A sheet-steel cabinet has a door on concealed pivots, and a stay that limits its swing. Each of the three screws involved needs a small support on the inside of a 1.5 mm steel sheet.

- Screw axis vertical, 7.5 mm from the sheet's inner face.
- Screws: M5 with 4 mm of thread. Two end in a plain pivot point, one carries the stay.
- The door weighs about 1 kg. Someone may lean on its free edge, 304 mm from the pivots, with 100 N. The pivots are 158 mm apart, so each takes 192 N sideways, 2 mm beyond the thread, and the lower one also 110 N downward.
- The stay pulls its screw sideways with 270 N.
- One design for all three places; 600 a year.
- Indoors, painted together with the cabinet.

Three places and one screw size allow a flat piece with a single threaded hole. I cut it by laser from 4 mm S235, which welds well to the sheet, and tap it M5 right through. The thickness matches the screw's 4 mm of thread.

The straight edge lies against the sheet, 7.5 mm from the hole, and is 20 mm long for the weld. The lower pivot is the worst: 110 N × 7.5 mm plus 192 N × 4 mm, on a section of 20 × 4 mm, gives 30 MPa. The stay's pull, close to the plate, gives less.

The plate reaches 10.5 mm past the hole's centre, which leaves 8 mm of metal beyond the thread. Its two free corners are rounded to 5 mm, because hands reach in past them. The outline is symmetrical, so it can be welded either way up.

The part in build123d (millimetres):

```python
"""Hinge lug."""

from math import radians, tan
from build123d import *

DRILL_POINT = 140
SHEET = 1.5
HINGE_BACK = 9
HINGE_THREAD = 5
LUG_L, LUG_W, LUG_T = 20, 18, 4
UP = (0, 0, 1)
BELOW = (Align.CENTER, Align.CENTER, Align.MAX)
CUT = Mode.SUBTRACT


def seat(point, way=UP):
    """A place on a face that looks along way."""
    return Plane(origin=point, z_dir=way).location


def holes(points, d, depth, way=UP, lead=0.0, point=False):
    """Holes into the face that looks along way, with a lead-in and the drill's point if asked."""
    with Locations(*[seat(p, way) for p in points]):
        Cylinder(d / 2, depth, align=BELOW, mode=CUT)
        if lead:
            Cone(d / 2, d / 2 + lead, lead, align=BELOW, mode=CUT)
        if point:
            with Locations((0, 0, -depth)):
                Cone(0, d / 2, d / 2 / tan(radians(DRILL_POINT / 2)), align=BELOW, mode=CUT)


with BuildPart() as lug:
    with BuildSketch() as outline:
        with Locations((0, SHEET - HINGE_BACK)):
            Rectangle(LUG_L, LUG_W, align=(Align.CENTER, Align.MIN))
        fillet(outline.vertices().group_by(Axis.Y)[-1], 5)
    extrude(amount=LUG_T)
    holes([(0, 0, LUG_T)], HINGE_THREAD, LUG_T)

result = lug.part
```
